- Keeps a robot's cable bundle from rubbing on a hollow shaft that turns at up to 4,000 rpm.
- Bundle: 11.6 mm across. It twists as the forearm rolls, and should fill less than half of the opening.
- Shaft bore Ø21. Counted from the reducer's output face, the shaft ends at 44 mm. A pulley with a Ø21 hole follows to 49, with screw heads to 52.
- Output face: recess Ø34, 2 mm deep. The forearm is bolted over it and can trap what lies there, but only outside its own Ø32 opening for the bundle.
- A fixed plate stands at 55 mm.
- The tube turns slowly with the forearm and must never touch the shaft.
- Grease traces, no water. 1,200 a year.

The bundle needs all the width it can get, so the wall is 1 mm and the draft only 0.6°. Outside, the tube tapers from Ø20.2 to Ø19.1, at least 0.4 mm off the fast shaft all round. Inside, the narrow end is 17.1 mm, so the bundle fills (11.6 / 17.1)² = 46%.

Acetal is slippery against the cables' braid, and at 1,200 a year a small injection mould makes the thin taper in one shot.

At the output end a Ø33.9 collar, 2 mm thick, drops into the recess and is trapped there, so no screws are needed. The forearm overlaps its rim by (33.9 − 32) / 2 = 0.95 mm, except at the gate's flat. The tube is 54 mm long: it passes the last screw heads by 2 mm and stops 1 mm before the plate. The bore is rounded by 1.5 mm at the collar and chamfered at the tip, where the bundle leans on it. A flat of 0.8 mm on the collar keeps the gate's stub clear of the recess.

CAD program (CadQuery, mm):

```python
"""Roll tube. Thin, and with little draft, so that the harness fills less than half of its bore."""

import math
import cadquery as cq

# Housed strain-wave unit: output face on z = 0, input toward +z.
SHAFT_BORE = 21
SHAFT_END = 44
RECESS = (34, 2)  # diameter and depth, in the output face
GATE_FLAT = 0.8  # on a cable tube's collar, so that the gate's stub stays clear of the recess
PULLEY_WEB = 5


def contour(points):
    """A turned section (r, z); a third number chamfers that corner."""
    out = []
    for before, here, after in zip(points[-1:] + points[:-1], points, points[1:] + points[:1]):
        corner = cq.Vector(*here[:2])
        ends = [corner + (cq.Vector(*other[:2]) - corner).normalized() * here[2] for other in (before, after)] if len(here) > 2 else [corner]
        out += [(round(p.x, 3), round(p.y, 3)) for p in ends]
    return out


# Keeps the harness off a reducer's fast hollow shaft and its pulley's screws; its collar is trapped in the output face.
gap, wall, draft = 0.4, 1, 0.6
outer, collar, thick, end = SHAFT_BORE / 2 - gap, RECESS[0] / 2 - 0.05, RECESS[1], SHAFT_END + PULLEY_WEB + 5
tip = round(outer - end * math.tan(math.radians(draft)), 2)
section = [(outer - wall, 0), (collar, 0), (collar, thick, 0.3), (outer, thick), (tip, end, 0.3), (tip - wall, end, 0.45 * wall)]

tube = (
    cq.Workplane("XZ")
    .polyline(contour(section))
    .close()
    .revolve(360, (0, 0), (0, 1))
)
tube = tube.faces("%PLANE").faces(">Z[-2]").edges(cq.selectors.RadiusNthSelector(0)).fillet(0.5 * wall)
tube = tube.faces("<Z").edges(cq.selectors.RadiusNthSelector(0)).fillet(1.5 * wall)

flat = (
    cq.Workplane("XY")
    .box(GATE_FLAT, 2 * collar, thick, centered=(False, True, False))
    .translate((collar - GATE_FLAT, 0, 0))
)

result = tube.cut(flat)
```
